A quadcopter's radio receiver, 5 x 19 x 12.6 mm in its heat shrink and 1.5 g, has to stand on its long edge across a flat plate, in a lane only 13 mm wide between a camera bracket and the edge of an upper plate. Its antenna lead leaves at one end and four signal cores at the other, it must come out for repair without damage, and it sees motor vibration and 6 g turns in dry weather. Two hundred aircraft a year take one holder each.

The load is tiny, 0.0015 x 9.81 x 6 = 0.09 N, so the lane and the leads decide the shape. A plain sleeve, open at both ends, lets the antenna lead out one way and the signal cores the other.

It is printed in PA12 powder, standing on its end, and dyed. Inside it measures 5.4 x 13 mm, 0.2 mm of play all round, and tape holds the receiver in it. The 1.2 mm walls make it 7.8 mm wide and 15.4 mm high. It is 20 mm long, so it covers the 19 mm receiver.

The foot is widened to 11.6 mm, which gives the tape more area and still leaves 0.7 mm on each side of the lane. Adhesive tape under the foot holds it to the plate and peels off for a repair.

The model, in OpenSCAD:

```openscad
// Receiver holder.

$fn = 96;

RECEIVER = [5, 19, 12.6];
SLEEVE_WALL = 1.2;
SLEEVE_L = 20;
SLEEVE_FOOT = 11.6;
PRINT_PLAY = 0.2;

width = RECEIVER[0] + 2 * PRINT_PLAY;
height = RECEIVER[2] + 2 * PRINT_PLAY;

module sleeve_profile() {
    difference() {
        union() {
            translate([-SLEEVE_FOOT / 2, 0])
                square([SLEEVE_FOOT, SLEEVE_WALL]);
            translate([0, SLEEVE_WALL + height / 2])
                offset(r = SLEEVE_WALL)
                    square([width, height], center = true);
        }
        translate([0, SLEEVE_WALL + height / 2])
            square([width, height], center = true);
    }
}

module sleeve() {
    rotate([90, 0, 0])
        linear_extrude(height = SLEEVE_L, center = true)
            sleeve_profile();
}

sleeve();
```
